At the rear of a lathe spindle, this pulley takes the drive from a motor pulley of 140 mm pitch diameter, through a banded belt with six SPA ribs 15 mm apart, and has to slow it down 1.7 times. It is clamped between an encoder ring and a lock nut: from the ring's face, the spindle's 129.98 mm seat runs for 93 mm, a round-ended key 20 mm wide lies from 7 to 87 mm with its top 69.5 mm from the axis, and the nut's face belongs at 95 mm. Some 400 a year are wanted, each for 400 N m over short periods and 3,000 r/min, inside a closed guard on a spindle that must run smoothly enough to hold diameters within 0.03 mm.

The reduction sets the pitch diameter: 1.7 x 140 = 238 mm. Six 38 degree grooves at 15 mm pitch, with 10 mm from the outer ones to the ends, make the pulley 95 mm wide. It thus stands 2 mm past the spindle's seat, and the nut clamps the pulley, not the seat.

Grooves and bore are turned in one chucking, so that they run true to each other, and the 130 mm bore is then ground for 0.02 mm of clearance. The rim moves at π x 0.2435 m x 3,000 / 60 = 38 m/s, so the finished pulley is balanced.

At the bore, 400 N m / 0.065 m = 6.2 kN presses on the key. Over 60 x 5.3 mm of its side that is 19 MPa, light work for C45. The keyway is broached right through and clears the key's top by 0.4 mm, so the key cannot push the pulley off centre.

The part in CadQuery (millimetres):

```python
"""Spindle pulley; z runs from the lock nut's face to the encoder ring's."""

import math
import cadquery as cq

REAR_ROLLER = (130, 200, 52)
PULLEY_Z = -625
SPINDLE_PULLEY = 238
PULLEY_WIDTH = 95
GROOVES = 6
GROOVE_PITCH = 15
PULLEY_KEY = (20, 57.5, 69.9, PULLEY_Z + 8, PULLEY_Z + 88)


def tan(degrees):
    return math.tan(math.radians(degrees))


GROOVE_ZS = [PULLEY_WIDTH / 2 + GROOVE_PITCH * (k - (GROOVES - 1) / 2) for k in range(GROOVES)]


def turned(*points):
    """A profile of (diameter, z) revolved about z."""
    half = [(d / 2, z) for d, z in points]
    return cq.Workplane("XZ").polyline(half).close().revolve(360, (0, 0), (0, 1))


def vee(pitch_d, z, inner, outer):
    """An SPA groove or belt rib, 11 wide on the pitch circle, as (diameter, z)."""
    return [(pitch_d + 2 * r, z + side * (5.5 + r * tan(19))) for side, r in ((-1, outer), (-1, inner), (1, inner), (1, outer))]


def pulley_rim(pitch_d):
    return [(pitch_d + 5.5, 0), *[p for z in GROOVE_ZS for p in vee(pitch_d, z, -11, 2.75)], (pitch_d + 5.5, PULLEY_WIDTH)]


keyway = cq.Workplane("XY").box(PULLEY_KEY[0], PULLEY_KEY[2], PULLEY_WIDTH, centered=(True, False, False))

pulley = (
    turned((REAR_ROLLER[0], 0), *pulley_rim(SPINDLE_PULLEY), (REAR_ROLLER[0], PULLEY_WIDTH))
    .faces("<Z or >Z")
    .edges()
    .chamfer(1)
    .cut(keyway)
)

result = pulley
```
